Behind the magnets of a thruster's rotor, iron has to close the magnetic circuit from pole to pole. Datum: rotor axis and mid-length; the first magnet is centred on +x.
- The iron lies in a channel round a one-piece tube: floor 81.2 mm across, 26.4 mm between the walls. The walls stand higher than the iron, so nothing slides on from the end.
- 28 magnets, 22 mm long and about 7.9 mm wide, are bonded outside it at 84.6 mm inside diameter. Their field is about 0.6 T.
- Allow 0.1 mm of glue on both faces.
- It ends up buried in resin, in a rotor that runs in the sea.
- 600 pieces a year, two to a rotor.

Half of each magnet's flux turns each way in the iron: 0.6 T × 7.9 / 2 = 2.4 T mm. In 1.5 mm of mild steel that makes 1.6 T, below saturation. With 0.1 mm of glue on each face, 81.4 to 84.4 mm fills the space exactly.

The channel's walls rule out a closed ring, so it comes as halves, laid in from the sides. Each covers 179.5 degrees, which leaves about 0.4 mm at each joint. The joints lie on +x and −x, under the middle of a magnet, where the flux parts and none has to cross.

A length of 26 mm goes between the walls with 0.4 mm to spare and runs 2 mm past the magnets at each end.

DC01 strip is laser-cut and rolled, with no tooling of its own. Nickel plating guards it until the resin does.

The model, in CadQuery:

```python
"""Return ring half. Rolled strip. The two halves meet under the middle of a magnet, where no flux crosses."""

from math import cos, radians, sin
import cadquery as cq

DUCT_D = 120
CHANNEL_D = 81.2
GLUE = 0.1  # under the return ring and under the magnets
RETURN_T, RETURN_L, RETURN_ARC = 1.5, 26, 179.5
RETURN_ID = CHANNEL_D + 2 * GLUE
RETURN_OD = RETURN_ID + 2 * RETURN_T


def polar(r, angle):
    return (r * cos(radians(angle)), r * sin(radians(angle)))


def half_ring(outside, inside, arc, length):
    """Just under half a ring, facing -y."""
    base = cq.Workplane("XY", origin=(0, 0, -length / 2))
    ring = base.circle(outside / 2).circle(inside / 2).extrude(length)
    sector = (
        base.polyline([(0, 0)] + [polar(DUCT_D, -90 + k * arc / 2) for k in (-1, 0, 1)])
        .close()
        .extrude(length)
    )
    return ring.intersect(sector)


result = half_ring(RETURN_OD, RETURN_ID, RETURN_ARC, RETURN_L)
```
